Fixed counter-face of a holding brake inside a servo motor. A friction disc is squeezed against its rear side with 680 N whenever the power is off, and turns close to it when freed.

- Lining of the disc: 50 to 64 mm across.
- It is clamped by three M4 button-head screws against spacers 7 mm across, on a 72 mm circle at 30°, 150° and 270°.
- A toothed hub, 42 mm across, turns in its middle.
- Motor leads pass above it in a plastic tray, whose underside is 33.3 mm above the axis.
- Ahead of the disc there are 7 mm to the next part, screw heads of 2.2 mm included.
- Bending under the springs widens the brake's air gap, so it should stay within a few hundredths of a millimetre.
- Up to 9.5 N m of friction torque.
- 5,000 a year.

The disc needs a flat, hard-wearing steel face, so this is an S235 blank, pierced for its screws, ground on both sides and phosphated.

The bore is 47 mm. That clears the hub by 2.5 mm all round and still backs the whole lining, which begins at 50 mm. The outside is 84 mm, which leaves 3.75 mm of steel beyond the 4.5 mm screw holes. A flat at 33 mm clears the tray of the leads by 0.3 mm.

The weak section is under that flat, 9.5 mm wide. Taken as a simple beam of 62 mm between screws with a third of the load, 2.8 mm of thickness gives about 140 MPa. It would bend by 0.19 mm with its ends free to tilt, and by 0.04 mm with them held. The ring holds them only in part, so the brief's few hundredths aren't assured and must be measured on the first brakes.

CAD program (CadQuery, mm):

```python
"""Brake plate."""

from math import cos, radians, sin
import cadquery as cq

clearance = {3: 3.4, 4: 4.5}
brake_d = 84
brake_flat = 33
brake_circle = 72
brake_angles = (30, 150, 270)
plate_t = 2.8
plate_bore = 47


def polar(r, angle):
    return r * cos(radians(angle)), r * sin(radians(angle))


brake_screws = [polar(brake_circle / 2, a) for a in brake_angles]


def brake_section(bore):
    """Round, with a flat on top that leaves a channel for the leads."""
    return (
        cq.Sketch()
        .circle(brake_d / 2)
        .circle(bore / 2, mode="s")
        .push([(0, brake_flat + brake_d / 2)])
        .rect(brake_d, brake_d, mode="s")
        .reset()
    )


plate = (
    cq.Workplane("XY")
    .placeSketch(brake_section(plate_bore))
    .extrude(plate_t)
    .edges("|Z")
    .edges(">Y")
    .fillet(2.5)
    .faces(">Z")
    .workplane(origin=(0, 0, 0))
    .pushPoints(brake_screws)
    .hole(clearance[4])
)

result = plate
```
